A small robot arm turns ±150° on this vertical shaft, which also leads its cables. Heights count down from the arm's underside. The arm has an 18.2 mm centre hole and M4 threads on a 24 mm square. A pulley of 20 mm bore sits at 24 to 40 mm, a spacer ring to 44.3, two 6804 bearings (20 mm bore) with a sleeve between them to 84.3, a second ring to 88.6, a keyed 1.5 mm vane to 90.1 (its key, 4.56 mm wide and 1.3 mm deep in the shaft, is on the side where the plugs leave), and an M20 x 1 nut to 96.1; the nut clamps them all with about 2.5 kN. From below, a fixed slip ring capsule of 12.5 mm diameter reaches up to 67 mm. Its rotor is driven by a 14 mm rubber disc at 61 to 65 mm. Plugs 10.8 mm across must pass up the shaft and out sideways above the pulley. The arm tips it with 3 N·m; ten are made a year.

Everything sits on one axis, so the shaft is turned from 6061-T6 bar, with seats, shoulder and thread in one chucking. It is carried by the robot, and stresses are low enough for aluminium.

A 26 mm neck above the pulley gives the shoulder that the nut clamps against. Its side has a 12.7 mm hole for the plugs. On top, a 44 mm flange takes four M4 screws, and an 18 mm spigot centres the arm.

The bore is 13 mm: plugs pass, and the 14 mm rubber disc is squeezed enough to drive the rotor. The lowest 31 mm are opened to 14.5 mm, so the shaft runs 1 mm clear of the capsule. A taper between the two leads the disc in.

The weakest section is the thread's relief, 18.6 mm outside and cut by the vane's keyway. About 103 mm² remain: 2,500 / 103 = 24 MPa.

The part in FreeCAD (millimetres):

```python
"""Turn shaft. z points up, and z = 0 lies 44 below the arm's underside."""

import FreeCAD as App
import Part
from FreeCAD import Vector

CLEAR = {2.5: 2.9, 3: 3.4, 4: 4.5, 5: 5.5, 10: 11}  # ISO 273 medium
EDGE = 0.5  # lead-in chamfers
BODY_H = 40
BEARING = (20, 23.8, 32, 7)  # 6804: bore, inner ring, outside, width
PULLEY_Z = 4
PULLEY_H = 16
KEYWAY_W = 4.763
KEYWAY_L = 10
KEYWAY_DEPTH = 1.5
SHAFT_BORE, NECK_D, FLANGE_D, FLANGE_T, SPIGOT_D, SPIGOT_H, FLANGE_SQUARE = 13, 26, 44, 7, 18, 3, 24
SHAFT_END, THREAD_L, RELIEF_D, RELIEF_W = -54, 9, 18.6, 2
CABLE_HOLE_Z, CABLE_HOLE_D = 28.5, 12.7  # passes a 4-way plug of 2 mm pitch, 10.8 across its corners
SLIP_L = 39
SLIP_STUB_L = 6
SLIP_ROOM_D = 14.5
COUPLING_T = 4
LEG_L = 25
LEG_SOCKET = 1.5
COLLAR_LIP = 1.5
LEG_SEAT = LEG_SOCKET - BODY_H
SLIP_Z = LEG_SEAT - LEG_L + COLLAR_LIP
SLIP_TOP, SLIP_TIP = SLIP_Z + SLIP_L, SLIP_Z + SLIP_L + SLIP_STUB_L
ARM_RISE = 44


def square(side):
    return [(a * side / 2, b * side / 2) for a in (-1, 1) for b in (-1, 1)]


def turned(*corners):
    """A solid of revolution about z from corners (radius, z)."""
    points = [Vector(r, 0, z) for r, z in corners]
    face = Part.Face(Part.makePolygon(points + points[:1]))
    return face.revolve(Vector(0, 0, 0), Vector(0, 0, 1), 360)


def shaft_profile():
    """Outside of the turn shaft from its foot up: M20 x 1, relief, bearing and pulley seat, neck, flange, spigot."""
    r, relief, neck, under = BEARING[0] / 2, SHAFT_END + THREAD_L, PULLEY_Z + PULLEY_H, ARM_RISE - FLANGE_T
    return [(r - 0.8, SHAFT_END), (r, SHAFT_END + 0.8), (r, relief), (RELIEF_D / 2, relief), (RELIEF_D / 2, relief + RELIEF_W), (r, relief + RELIEF_W),
            (r, neck), (NECK_D / 2, neck), (NECK_D / 2, under), (FLANGE_D / 2, under), (FLANGE_D / 2, ARM_RISE), (SPIGOT_D / 2, ARM_RISE),
            (SPIGOT_D / 2, ARM_RISE + SPIGOT_H - EDGE), (SPIGOT_D / 2 - EDGE, ARM_RISE + SPIGOT_H)]


def shaft_mouth():
    """Inside of the turn shaft from its foot up: chamfer, room for the slip ring's case, lead-in for its coupling."""
    r = SLIP_ROOM_D / 2
    return [(r + EDGE, SHAFT_END), (r, SHAFT_END + EDGE), (r, SLIP_TOP), (SHAFT_BORE / 2, SLIP_TIP - COUPLING_T)]


def keyway():
    """Cutter for the keyway, open at the shaft's foot and round at its top."""
    x, w = BEARING[0] / 2, KEYWAY_W / 2
    foot, top = SHAFT_END - KEYWAY_L, SHAFT_END + KEYWAY_L
    sides = Part.makePolygon([Vector(x, w, top), Vector(x, w, foot), Vector(x, -w, foot), Vector(x, -w, top)])
    end = Part.Arc(Vector(x, -w, top), Vector(x, 0, top + w), Vector(x, w, top)).toShape()
    return Part.Face(Part.Wire(sides.Edges + [end])).extrude(Vector(-KEYWAY_DEPTH, 0, 0))


shaft = turned(*shaft_mouth()[::-1], *shaft_profile(), (SHAFT_BORE / 2, ARM_RISE + SPIGOT_H))
for x, y in square(FLANGE_SQUARE):
    shaft = shaft.cut(Part.makeCylinder(CLEAR[4] / 2, FLANGE_T, Vector(x, y, ARM_RISE - FLANGE_T)))
shaft = shaft.cut(Part.makeCylinder(CABLE_HOLE_D / 2, NECK_D / 2, Vector(0, 0, CABLE_HOLE_Z), Vector(1, 0, 0)))
shaft = shaft.cut(keyway())  # keyway for the vane

result = shaft.removeSplitter()
Part.show(result)
```
